The moving table of a covered linear stage. Datum: its middle, at the guide blocks' tops; x along travel, mm.

- Four guide blocks, 34 wide, centres x ±29, y ±36; M4 threads on a 26 square; the +y pair sets the direction
- Side slots to reach through: body top z 5.5, cover lip z 18 at y ±53.5; cover top z 27.5; body's inner walls y ±56, down to z −5
- Load at z 31: M6 at x ±45, y ±63; 5 mm pins at x 0, y ±63
- Belt clamp, 37.5 wide, top z 9.4, x −59.5 to 20.5; at y ±14.25: 3 mm pins at x −39.5 and 0.5, standing 4 up; M3 at x −49.5, −29.5, −9.5, 10.5, threads, 5.5 heads alternately (−y: heads first)
- Ø15 buffers, y ±36, z 8.5, meet it 13 inside each end
- Sensor vane: M3 from below
- 40 kg, 630 N, 76 N m tipping; buffers 2,000 N each
- 500 yearly

The table must get round the cover, so it is a wide U: a bridge over the blocks, arms out through the slots, wings up to the load. That section is constant, so it is extruded in 6063-T6; feet, shoulders, ends and load face are then milled.

The arms are 9.5 mm thick in a 12.5 mm slot, 1.5 mm clear above and below. The wings are 11.5 mm thick, which leaves at least 2.5 mm of wall beside the M6 threads. The length of 120 mm covers both blocks and the 90 mm load pattern.

A 4 mm shoulder locates the +y blocks, and the load pins follow it. The other side has 0.5 mm of room, so the two rails don't fight. A tunnel 39 mm wide takes the clamp. Holes of 6.5 mm go right through over the clamp's own screw heads. Notches 13 mm deep and 24 mm wide receive the buffers.

CAD program (CadQuery, mm):

```python
"""Carriage. Origin: the middle, on the feet's face. Heights with _Z in their names count from the body's underside, 48 lower."""

import math
import cadquery as cq

M3, M4, M5, M6 = 3, 4, 5, 6
TAP_DRILL = {M3: 2.5, M4: 3.3, M5: 4.2, M6: 5.0}
CLEAR = {M3: 3.4, M4: 4.5, M5: 5.5}
COUNTERBORE = {M3: 6.5, M4: 7.5, M5: 9.5}
DRILL_POINT = 140
EDGE = 0.4  # broken edges and extruded corners
BORE_CHAMFER = 0.3  # lead-ins of bores and rings
BASE_L = 400
SEAT_Z = 24
SHOULDER_GAP = 0.5
RAIL_Y = 36
RUNNER_X = 29
RUNNER_W = 34
RUNNER_H = 24
RUNNER_HOLES = 26
STROKE, OVERTRAVEL = 250, 8  # the rated stroke, and the free run beyond each end of it, for the limit switches
CARRIAGE_L, CARRIAGE_W, WING_T, WING_Z = 120, 138, 11.5, 79
ARM_Z0, ARM_Z1 = 55, 64.5
WING_GROOVE_Z, WING_GROOVE_W, WING_GROOVE_DEPTH = 60, 1.4, 0.7
FOOT_Z = SEAT_Z + RUNNER_H
FEET_W, TUNNEL_W, BRIDGE_W, BRIDGE_Z = 110, 39, 57, 69
DATUM_Y, DATUM_H = RAIL_Y + RUNNER_W / 2, 4  # the far blocks lie against a milled shoulder; the near ones have SHOULDER_GAP
VANE_X, VANE_Y, VANE_THREAD, VANE_DRILL = 10, 64.5, 6, 8  # two M3 under each wing take the vane of the buyer's sensors
LOAD_X, LOAD_Y, LOAD_DOWEL_D = 45, 63, 5  # M6, and H7 holes for ISO 2338 pins
LOAD_THREAD, LOAD_DRILL, LOAD_DOWEL_DEPTH = 12, 15, 10
RUNNER_SCREW_Z, CLAMP_SCREW_Z = 59, 62  # seats of the heads
RUNNER_SCREWS = [(i * RUNNER_X + j * RUNNER_HOLES / 2, m * RAIL_Y + n * RUNNER_HOLES / 2)
                 for m in (-1, 1) for n in (-1, 1) for i in (-1, 1) for j in (-1, 1)]
AXIS_Z = 34
BELT_PITCH = 5
BELT_W = 25
TOOTH_H = 1.2
PULLEY_D = 38.57
GAP_DEPTH = 1.1
LAND_R = PULLEY_D / 2 - GAP_DEPTH + TOOTH_H  # the belt, between its teeth
CLAMP_TEETH = 8  # at each end; belt makers ask for 7
CLAMP_L = CLAMP_TEETH * BELT_PITCH
BACKING_T = 4
BUTT_X = -19.5  # the belt's ends meet here, from the carriage's middle
CLAMP_X = (BUTT_X - CLAMP_L / 2, BUTT_X + CLAMP_L / 2)
CLAMP_DOWEL_D = 3
CLAMP_DOWEL_SLIP = 3.1
BELT_PLAY = 0.25  # the dowels guide the belt's edges, and locate the closed clamp in the carriage
CLAMP_HOLE_X, CLAMP_HOLE_Y = 10, (BELT_W + CLAMP_DOWEL_D) / 2 + BELT_PLAY  # a row of M3 screws and dowels on each side of the belt
CLAMP_DOWELS = [(x, side * CLAMP_HOLE_Y) for x in CLAMP_X for side in (-1, 1)]
CLOSING_SCREWS = [(x + side * CLAMP_HOLE_X, side * CLAMP_HOLE_Y) for x in CLAMP_X for side in (-1, 1)]  # shut the clamp before the carriage is on
CLAMP_SCREWS = [(x, -y) for x, y in CLOSING_SCREWS]  # come down through the carriage
LAND_Z = AXIS_Z + LAND_R  # the upper strand
TUNNEL_Z = LAND_Z + BACKING_T
BUFFER_L = 20
BUFFER_Y = 36
CUSHION = (BASE_L - CARRIAGE_L - STROKE) / 2 - OVERTRAVEL  # what they can give before any metal meets
NOTCH_L, NOTCH_W, NOTCH_R = BUFFER_L - CUSHION, 24, 4.5


def both_sides(half, datum=0):
    """The corners (across, height, radius) of a symmetric outline, from those of its right half; heights count from datum."""
    right = [(y, z - datum, r) for y, z, r in half]
    return right + [(-y, z, r) for y, z, r in reversed(right)]


def extrusion(corners, length):
    """A bar along x, centred, through corners (y, z, radius)."""
    bar = (cq.Workplane("YZ", origin=(-length / 2, 0, 0))
           .polyline([(y, z) for y, z, _ in corners]).close().extrude(length))
    for radius in sorted({r for *_, r in corners if r}):
        spots = [(y, z) for y, z, r in corners if r == radius]
        bar = (bar.edges("|X")
               .filter(lambda e: any(math.dist((e.Center().y, e.Center().z), s) < 1e-4 for s in spots))
               .fillet(radius))
    return bar


def blind_hole(d, depth, drill, drill_depth, mouth=0):
    """A tapped or reamed hole with the rest of its drilling, from z = 0 down."""
    point = drill / 2 / math.tan(math.radians(DRILL_POINT / 2))
    top = [(d / 2 + mouth, 0), (d / 2, -mouth)] if mouth else [(d / 2, 0)]
    rest = [(drill / 2, -drill_depth)] if drill_depth > depth else []
    points = [(0, 0), *top, (d / 2, -depth), (drill / 2, -depth), *rest, (0, -drill_depth - point)]
    return cq.Workplane("XZ").polyline(points).close().revolve(360, (0, 0, 0), (0, 1, 0)).val()


def tapped(size, depth, drill_depth, mouth=0):
    return blind_hole(size, depth, TAP_DRILL[size], drill_depth, mouth)


def dowel_hole(d, depth, chip_room=1):
    return blind_hole(d, depth, round(d - 0.2, 1), depth + chip_room, BORE_CHAMFER)


def facing(z, normal):
    """The workplane at height z that looks up (1) or down (-1)."""
    return cq.Workplane(cq.Plane(origin=(0, 0, z), xDir=(1, 0, 0), normal=(0, 0, normal)))


def carriage_outline():
    """The carriage's section."""
    wing, groove = CARRIAGE_W / 2, WING_GROOVE_W / 2
    lip = FOOT_Z - DATUM_H
    return both_sides([
        (TUNNEL_W / 2, TUNNEL_Z, EDGE), (TUNNEL_W / 2, FOOT_Z, 0), (DATUM_Y, FOOT_Z, 0), (DATUM_Y, lip, 0),
        (FEET_W / 2, lip, 0), (FEET_W / 2, ARM_Z0, EDGE),
        (wing, ARM_Z0, EDGE), (wing, WING_GROOVE_Z - groove, 0), (wing - WING_GROOVE_DEPTH, WING_GROOVE_Z - groove, EDGE),
        (wing - WING_GROOVE_DEPTH, WING_GROOVE_Z + groove, EDGE), (wing, WING_GROOVE_Z + groove, 0),
        (wing, WING_Z, 0), (wing - WING_T, WING_Z, 0), (wing - WING_T, ARM_Z1, 2),
        (BRIDGE_W / 2 + BRIDGE_Z - ARM_Z1, ARM_Z1, 2), (BRIDGE_W / 2, BRIDGE_Z, 2)], FOOT_Z)


LOAD_HOLES = [(i * LOAD_X, j * LOAD_Y) for j in (-1, 1) for i in (-1, 1)]
LOAD_DOWELS = [(0, j * LOAD_Y) for j in (-1, 1)]
VANE_HOLES = [(i * VANE_X, j * VANE_Y) for j in (-1, 1) for i in (-1, 1)]
NOTCHES = [(i * CARRIAGE_L / 2, j * BUFFER_Y) for i in (-1, 1) for j in (-1, 1)]

top, bridge, tunnel = WING_Z - FOOT_Z, BRIDGE_Z - FOOT_Z, TUNNEL_Z - FOOT_Z
thread, seat = tapped(M6, LOAD_THREAD, LOAD_DRILL, EDGE), dowel_hole(LOAD_DOWEL_D, LOAD_DOWEL_DEPTH)
vane_hole = tapped(M3, VANE_THREAD, VANE_DRILL)

near_seat = (cq.Workplane("XY")
             .box(CARRIAGE_L, RUNNER_W, DATUM_H, centered=(True, True, False))
             .translate((0, -RAIL_Y - SHOULDER_GAP, -DATUM_H)))
notches = (cq.Workplane("XY").pushPoints(NOTCHES).rect(2 * NOTCH_L, NOTCH_W).extrude(bridge)
           .edges("|Z").fillet(NOTCH_R))
# the inner edges of the two lips
lip_edges = cq.selectors.BoxSelector((-1, -DATUM_Y - 1, -DATUM_H - 0.1), (1, DATUM_Y + 1, -DATUM_H + 0.1))

carriage = (
    extrusion(carriage_outline(), CARRIAGE_L)
    .faces(">Z").edges().chamfer(EDGE)
    .cut(near_seat)
    .edges(lip_edges).chamfer(EDGE)
    .cut(notches)
)
carriage = (
    carriage.copyWorkplane(facing(top, 1))
    .pushPoints(LOAD_HOLES).cutEach(lambda loc: thread.moved(loc), True)
    .pushPoints(LOAD_DOWELS).cutEach(lambda loc: seat.moved(loc), True)
)
carriage = (
    carriage.copyWorkplane(facing(bridge, 1))
    .pushPoints(RUNNER_SCREWS).cboreHole(CLEAR[M4], COUNTERBORE[M4], BRIDGE_Z - RUNNER_SCREW_Z, bridge)
    .pushPoints(CLAMP_SCREWS).cboreHole(CLEAR[M3], COUNTERBORE[M3], BRIDGE_Z - CLAMP_SCREW_Z, bridge)
    .pushPoints(CLOSING_SCREWS).hole(COUNTERBORE[M3], bridge)
)
carriage = (
    carriage.copyWorkplane(facing(tunnel, -1))
    .pushPoints(CLAMP_DOWELS).cskHole(CLAMP_DOWEL_SLIP, CLAMP_DOWEL_SLIP + 2 * EDGE, 90, bridge)
)
carriage = (
    carriage.copyWorkplane(facing(ARM_Z0 - FOOT_Z, -1))
    .pushPoints(VANE_HOLES).cutEach(lambda loc: vane_hole.moved(loc), True)
)

result = carriage
```
